- Rear housing of an exoskeleton's backpack, over battery and electronics.
- Datum: hip axis height, centreline, and the back plate's rear face.
- Back plate: 250 wide, from 38 to 417 mm high. M3 holes at ±110/43.5, ±119/280 and ±119/397 mm.
- Battery: 150 wide, 68 to 203 mm high; its handle reaches 120 mm back. It is changed from behind through a separate hatch.
- Through each side pass:
  - a sliding sleeve, 71.6 mm tall, centred at 79 mm, reaching 54 mm back, with 47 mm of travel; inside the shell its front edges stand 10.5 mm back;
  - a 22 mm tube at 158 mm, 22 mm back;
  - a 54 mm band at 224 mm, up to 17 mm back.
- Carries a 22 mm stop button that may be struck with 100 N, a rocker switch (19 × 12.7 mm body) and a 24 mm charging socket.
- The electronics have no fan. Dry indoor use. 30 a year.

Thirty a year, with openings on five faces, rules out a mould. The shell is printed in PA12 with 2 mm walls, 1.5 mm at the collars and 1.2 mm in the sunk panels of the sides, and painted.

It follows its contents: about 125 mm deep over the battery's handle and tapering toward the top. A 192 mm wide opening, with a sunk ledge round it, takes the hatch.

The sleeves slide in collars that stand 12 mm out from each side, which makes the shell 274 mm wide there. Tube and band pass through notches open to the back plate, so the shell goes on after them.

The stop button sits above the hatch. Two ribs, 20 mm deep over the middle, carry a blow across to the side walls, and two short ones tie them together. I estimate 3.6 mm of give at 100 N, to be tested.

Rows of 3 mm holes in the sides and slots at the rear and bottom let air through. Six M3 inserts meet the back plate.

The model, in FreeCAD:

```python
"""Pack shell. x runs across, y up from the hip axis, z rearward from the back plate's rear face."""

import math

import FreeCAD as App
import Part
from FreeCAD import Vector


def pair_x(*points):
    return [(side * x, y) for x, y in points for side in (1, -1)]


WALL = 2
COVER_WALL = 1.5
BEAM_T = 8
WIDTH_OUT = 12
SLEEVE_Z = 79
SLEEVE_HEIGHT = 70
SLEEVE_DEPTH = 50
SLEEVE_RIB = 0.8
SLEEVE_CORNER = 10
UPRIGHT_T, KNOB_AT = 5, (224, -9)
BAND_HEIGHT = 54
PACK_HALF = 125
PACK_CORNER = 8
PACK_SIDE = [(38, 0), (38, 95), (125, 126), (391, 59), (417, 29), (417, 0)]  # y, z
PACK_PANEL = [(143, 42), (143, 100), (353, 52), (353, 26), (262, 26), (180, 42)]
PACK_RING, PACK_RIB = (120, 98), [(141, 55), (141, 90), (205, 67), (275, 67), (275, 34), (205, 55)]
HATCH_HALF, HATCH_LOW, HATCH_HIGH, OPENING_HALF, CATCH_AT, CATCH_DEPTH = 100, 60, 295, 96, 150, 16
STOP_BUTTON_AT, SWITCH_AT, INLET_AT = (0, 205), (-65, 205), (65, 205)
BRACE_AT, BRACE_T, BRACE_DEPTH, BRACE_HALF, BRACE_END = 20, 1.5, 20, 35, 10  # ribs round the stop button: deep over the middle, shallow at their ends
INLET_D = 24
INLET_SCREWS = [(-9.5, 12), (9.5, -12)]
SHELL_SCREWS = pair_x((110, 43.5), (119, 280), (119, 397))
BATTERY_LOW = 68
HANDLE_D = 22
HANDLE_Z = 158

XY = App.Placement()
XZ = App.Placement(Vector(), App.Rotation(Vector(1, 0, 0), 90))
YZ = App.Placement(Vector(), App.Rotation(Vector(1, 1, 1), 120))


def both_sides(half):
    """An outline that is symmetric about x, from its +y half."""
    return [*half, *[(x, -y) for x, y in reversed(half) if y]]


def outline(corners, radius=0):
    """A face with rounded corners; radius is one number, or a list with one for each corner."""
    radii = radius if isinstance(radius, list) else [radius] * len(corners)
    points = [Vector(x, y, 0) for x, y in corners]
    bends = []
    for i, (p, r) in enumerate(zip(points, radii)):
        back = (points[i - 1] - p).normalize()
        ahead = (points[(i + 1) % len(points)] - p).normalize()
        half = back.getAngle(ahead) / 2
        inward = (back + ahead).normalize()
        reach = r / math.tan(half)
        bends.append((p + back * reach, p + inward * (r / math.sin(half) - r), p + ahead * reach, r))
    edges = []
    for (start, middle, end, r), following in zip(bends, bends[1:] + bends[:1]):
        if r:
            edges.append(Part.Arc(start, middle, end).toShape())
        edges.append(Part.LineSegment(end, following[0]).toShape())
    return Part.Face(Part.Wire(edges))


def slab(face, z0, z1, plane=XY):
    solid = face.translated(Vector(0, 0, min(z0, z1))).extrude(Vector(0, 0, abs(z1 - z0)))
    return solid.transformed(plane.toMatrix())


def block(x0, x1, y0, y1, z0, z1, radius=0, plane=XY):
    return slab(outline([(x0, y0), (x1, y0), (x1, y1), (x0, y1)], radius), z0, z1, plane)


def slot(a, b, width, z0, z1, plane=XY):
    a, b = Vector(*a, 0), Vector(*b, 0)
    along = (b - a).normalize() * (width / 2)
    across = Vector(-along.y, along.x, 0)
    wire = Part.Wire([
        Part.LineSegment(a - across, b - across).toShape(),
        Part.Arc(b - across, b + along, b + across).toShape(),
        Part.LineSegment(b + across, a + across).toShape(),
        Part.Arc(a + across, a - along, a - across).toShape(),
    ])
    return slab(Part.Face(wire), z0, z1, plane)


def rounds(points, d, z0, z1, plane=XY):
    return [Part.makeCylinder(d / 2, abs(z1 - z0), Vector(x, y, min(z0, z1))).transformed(plane.toMatrix())
            for x, y in points]


def insert_holes(points, z, way, plane=XY):
    return rounds(points, 4, z, z + way * 6.5, plane)


(y0, z0), (y1, z1) = PACK_SIDE[2:4]
REAR = App.Placement(Vector(0, y0, z0), App.Rotation(Vector(1, 0, 0), math.degrees(math.atan2(z1 - z0, y1 - y0))))


def pack_skin(wall):
    side = outline([(y, z or -40) for y, z in reversed(PACK_SIDE)], PACK_CORNER + 4)
    if wall:
        side = side.makeOffset2D(-wall)
    half = PACK_HALF - wall
    solid = slab(side, -half, half)
    rims = [e for e in solid.Edges if abs(e.CenterOfMass.z) > half - 0.01]
    solid = solid.makeFillet(PACK_CORNER - wall, rims).transformed(YZ.toMatrix())
    return solid.common(Part.makeBox(300, 500, 200, Vector(-150, 0, 0)))


def hatch_layer(outer, inner, grow):
    """What lies between two depths of the backpack's skin, over the hatch's outline."""
    layer = pack_skin(outer).cut(pack_skin(inner))
    return layer.common(block(-HATCH_HALF - grow, HATCH_HALF + grow, HATCH_LOW - grow, HATCH_HIGH + grow, 60, 140, 6 + grow))


def mouth(wall):
    """The collar in which a pelvic sleeve slides."""
    grow = SLEEVE_RIB + 0.6 + wall
    half, depth = SLEEVE_HEIGHT / 2 + grow, BEAM_T - UPRIGHT_T + SLEEVE_DEPTH + grow
    low, high = SLEEVE_Z - half, SLEEVE_Z + half
    corner = SLEEVE_CORNER + grow
    return outline([(low, 0), (high, 0), (high, depth), (low, depth)], [0, 0, corner, corner])


panel, rib = outline(PACK_PANEL, 6), outline(PACK_RIB, 2)


def in_mesh(y, z):
    """Whether a hole keeps 4 from the panel's edge, edge included, and 2.5 from the rib."""
    point = Part.Vertex(y, z, 0)
    return (panel.distToShape(point)[0] < 1e-6
            and panel.OuterWire.distToShape(point)[0] > 4 - 1e-6
            and rib.distToShape(point)[0] > 2.5)


mesh = [(y, z) for row, z in enumerate(range(32, 100, 7)) for y in range(148 + 4 * (row % 2), 352, 8)
        if in_mesh(y, z)]
button, sunk = REAR * App.Placement(Vector(*STOP_BUTTON_AT, 0), App.Rotation()), WALL - 0.5
brace = both_sides([(-sunk, PACK_HALF - PACK_CORNER / 2), (-PACK_CORNER / 2, PACK_HALF - sunk), (-BRACE_END, PACK_HALF - sunk), (-BRACE_DEPTH, BRACE_HALF)])

part = pack_skin(0).cut(pack_skin(WALL))
part = part.cut(block(-HATCH_HALF, HATCH_HALF, HATCH_LOW, HATCH_HIGH, 60, 140, 6))
part = part.fuse(hatch_layer(WALL, 2 * WALL, 3)).removeSplitter()
part = part.cut(block(-OPENING_HALF, OPENING_HALF, BATTERY_LOW - 3, HATCH_HIGH - 4, 60, 140, 3))  # open to the battery, its latches, its plug and the blade fuses
part = part.fuse(rounds(SHELL_SCREWS, 9, 0, 10)).removeSplitter()
part = part.cut(insert_holes(SHELL_SCREWS, 0, 1))

for side in (1, -1):
    skin = side * (PACK_HALF - 0.8), side * PACK_HALF
    catch = block(side * OPENING_HALF, side * (OPENING_HALF + 3), CATCH_AT - 9, CATCH_AT + 9, -CATCH_DEPTH, -WALL - 1, plane=REAR)  # the hatch's catch
    collar = slab(mouth(COVER_WALL), side * (PACK_HALF - 2.5), side * (PACK_HALF + WIDTH_OUT), YZ)
    part = part.fuse([catch, collar]).removeSplitter()

    cuts = [slab(panel, *skin, YZ).cut(slab(rib, *skin, YZ))]
    cuts.append(slab(mouth(0), side * (PACK_HALF - PACK_CORNER), side * (PACK_HALF + WIDTH_OUT), YZ))
    ring_outer, ring_inner = (rounds([PACK_RING], 2 * r, *skin, YZ)[0] for r in (13.2, 12))
    cuts.append(ring_outer.cut(ring_inner))
    for v in range(20, 80, 12):
        cuts.append(slot((side * 107, v), (side * 114, v + 9), 3.5, -4, 1, REAR))
    for x in range(60, 110, 15):
        cuts.append(slot((side * x, 20), (side * x, 78), 3.5, -PACK_SIDE[0][0] - 3, 0, XZ))
    part = part.cut(cuts)

part = part.cut(rounds(mesh, 3, -PACK_HALF, PACK_HALF, YZ))
for middle, half, depth in ((HANDLE_Z, HANDLE_D / 2 + 1, 36), (KNOB_AT[0], BAND_HEIGHT / 2 + 1, 18)):
    part = part.cut(block(middle - half, middle + half, -10, depth, -PACK_HALF, PACK_HALF, 2, YZ))

braces = []
for at in (BRACE_AT, -BRACE_AT):  # two long ribs and two short ones take a blow on the stop button to the side walls
    faces = at - BRACE_T / 2, at + BRACE_T / 2
    braces.append(slab(outline([(x, z) for z, x in brace]), *faces, button * XZ))
    braces.append(block(*faces, -BRACE_AT, BRACE_AT, -BRACE_END, -1, plane=button))
part = part.fuse(braces).removeSplitter()
part = part.cut(rounds([STOP_BUTTON_AT], 22.3, -4, 1, REAR))  # IEC 60947-5-1 panel hole

bosses = [(INLET_AT[0] + x, INLET_AT[1] + y) for x, y in INLET_SCREWS]
part = part.fuse(rounds(bosses, 8, -6, -1, REAR)).removeSplitter()
part = part.cut(rounds([INLET_AT], INLET_D, -7, 1, REAR))
part = part.cut(insert_holes(bosses, 0, -1, REAR))
part = part.cut(block(SWITCH_AT[0] - 9.6, SWITCH_AT[0] + 9.6, SWITCH_AT[1] - 6.45, SWITCH_AT[1] + 6.45, -4, 1, plane=REAR))

result = part.removeSplitter()
Part.show(result)
```
